Two of these turn the four contact rotors of a 415 V breaker together, so they run from phase to phase and must withstand 8 kV impulses. The rotors are 32 mm wide at 45 mm pitch, with 6.0 mm holes 17 mm from their axis; the outermost faces are 167 mm apart and the case walls 175.5 mm. At worst one rod carries 185 N sideways over a free length of 9 mm next to the driving crank and 92 N over 16 mm between rotors, and the year's need is 20,000.

Metal is ruled out, since the rod joins the phases. Pultruded glass-fibre rod insulates, has its fibres along the length where bending needs them, and only has to be sawn.

At 5.9 mm the rod slides through all the 6.0 mm holes in one push. I treat each free length as held at both ends. Next to the crank the moment is 185 × 9 / 2 = 830 N mm, and between rotors 92 × 16 / 2 = 740 N mm. A 5.9 mm round has a section modulus of 20 mm³, so the stress is about 41 MPa, low for this material.

The length is 174.6 mm. That leaves 0.9 mm of end play between the walls, and wherever the rod lies it still stands more than 3 mm beyond both outer rotors. It therefore needs no clips.

The model, in CadQuery:

```python
"""Coupling rod."""

import cadquery as cq

COUPLING_D = 5.9
COUPLING_L = 174.6

result = cq.Workplane("XY").circle(COUPLING_D / 2).extrude(COUPLING_L)
```
